- In a camera gimbal this arm turns with the roll motor and carries the side arm that holds the camera.
- Datum: roll axis, with y along the arm.
- Motor on one face: 28 mm across, four M2 threads on a 9 mm square, two 2 mm dowels standing out 0.9 mm at x ±9, y −3.
- Side arm on the other face: its end, 26 × 4 mm, butts on at y 30 to 34. It has M2 threads at x ±9 and 2 mm dowels, 0.9 mm out, at x ±5, all at y 32.
- Three 0.8 mm leads leave the motor's rim about y 13, cross to the other face and return into the hollow shaft on the axis. They must not chafe.
- Landing load: 15 N along x, acting 35.5 mm from the arm's mid-plane, which twists it.
- Light weight matters. Damp grass; 1,500 a year.

The twist decides the section: 15 × 35.5 = 530 N mm. The leads need a window, which I make 12 mm wide in a 20 mm arm, so a 4 mm strip is left on each side. If the strips carry all the twist in bending, each takes 530/16 = 33 N over half the window's 19.5 mm. In 2 mm plate, less the window's chamfer, that is about 127 MPa, half of what 6061-T6 bears.

A 25 mm disc backs the motor, and the far end widens to 25 mm for the side arm. The leads return through a 6 mm hole, countersunk to 7 mm on their side so that its edge doesn't cut them. On the way they bend round the window's end at y 8.5. The laser leaves that edge sharp, and a lead drawn tight would chafe on it, so the window has a 0.5 mm chamfer on the leads' side, like the hole's. It runs all round, in one pass of the cutter, and raises the stress in the strips by 5%.

The outline is laser-cut from sheet and anodised. The four dowel seats are blind, 2.05 mm wide and 1 mm deep: two in the motor's face, two in the other. The dowels set the angle, and screws in 2.4 mm holes only clamp.

CAD program (CadQuery, mm):

```python
"""Roll arm."""

import cadquery as cq

M2_CLEAR = 2.4
DRILL_POINT = 0.3  # of a 118 degree drill, in diameters
DOWEL_SPAN = 10
DOWEL_SLIP = 2.05
DOWEL_SLIP_L = 1
MOTOR_DOWELS = ((-9, -3), (9, -3))  # off the middle, so that a link fits one way only
ARM_T = 4
FLARE_R = 2
FOOT_SCREW_SPAN = 18
LINK_T, DISC_D, LINK_W, LINK_END_W, LINK_CORNER_R = 2, 25, 20, 25, 0.6
LINK_WINDOW_W, LINK_WINDOW_FROM, LINK_WINDOW_R, LEAD_HOLE = 12, 8.5, 1.5, 6
LEAD_HOLE_SINK = 7  # takes the roll arm's edge from under the leads
WINDOW_EDGE = 0.5  # chamfer round the window, on the leads' side, for the same reason
ROLL_ARM_L, ROLL_ARM_FLARE, ROLL_ARM_WINDOW_TO = 34, (22, 26), 28
BOLT_SQUARE = 9


def row(count, pitch, centre=0):
    return [centre + (k - (count - 1) / 2) * pitch for k in range(count)]


def mirrored(*half):
    """An outline that is symmetric about y, from the corners on its right."""
    return [*half, *((-x, y) for x, y in reversed(half))]


def drilled(diameter, depth):
    """A blind hole that goes down from z = 0 and ends in the drill's point."""
    return (
        cq.Workplane("XZ")
        .polyline([(0, 0), (diameter / 2, 0), (diameter / 2, -depth), (0, -depth - DRILL_POINT * diameter)])
        .close()
        .revolve(360, (0, 0), (0, 1))
    )


def motor_link(length, flare, window_to, screw_span):
    """A disc for the motor's base, a window and a hole for its leads, and a wide end that the next link butts on."""
    window = (
        cq.Workplane()
        .box(LINK_WINDOW_W, window_to - LINK_WINDOW_FROM, LINK_T, centered=(True, False, False))
        .edges("|Z")
        .fillet(LINK_WINDOW_R)
        .translate((0, LINK_WINDOW_FROM, 0))
    )
    link = (
        cq.Workplane()
        .polyline(mirrored((LINK_W / 2, 0), (LINK_W / 2, flare[0]), (LINK_END_W / 2, flare[1]), (LINK_END_W / 2, length)))
        .close()
        .extrude(LINK_T)
        .union(cq.Workplane().circle(DISC_D / 2).extrude(LINK_T))
    )
    link = link.edges("|Z").filter(lambda e: 1 < e.Center().y < length - 1).fillet(FLARE_R)
    link = (
        link.edges("|Z and >Y")
        .fillet(LINK_CORNER_R)
        .cut(window)
        .faces(">Z")
        .workplane(origin=(0, 0, 0))
        .hole(LEAD_HOLE)
        .faces(">Z")
        .workplane(origin=(0, 0, 0))
        .rarray(BOLT_SQUARE, BOLT_SQUARE, 2, 2)
        .hole(M2_CLEAR)
        .faces(">Z")
        .workplane(origin=(0, 0, 0))
        .pushPoints([(x, length - ARM_T / 2) for x in row(2, screw_span)])
        .hole(M2_CLEAR)
    )

    # Two in the top for the motor's dowels, and two in the underside for those of the next link
    down = drilled(DOWEL_SLIP, DOWEL_SLIP_L)
    up = down.rotate((0, 0, 0), (1, 0, 0), 180)
    for x, y in MOTOR_DOWELS:
        link = link.cut(down.translate((x, y, LINK_T)))
    for x in row(2, DOWEL_SPAN):
        link = link.cut(up.translate((x, length - ARM_T / 2, 0)))
    return link


link = motor_link(ROLL_ARM_L, ROLL_ARM_FLARE, ROLL_ARM_WINDOW_TO, FOOT_SCREW_SPAN)
result = (
    link.faces("<Z")
    .workplane(origin=(0, 0, 0))
    .cskHole(LEAD_HOLE, LEAD_HOLE_SINK, 90)
    .faces("<Z")
    .edges(
        cq.selectors.BoxSelector(
            (-LINK_WINDOW_W / 2 - 1, LINK_WINDOW_FROM - 1, -1),
            (LINK_WINDOW_W / 2 + 1, ROLL_ARM_WINDOW_TO + 1, 1),
        )
    )
    .chamfer(WINDOW_EDGE)
)
```
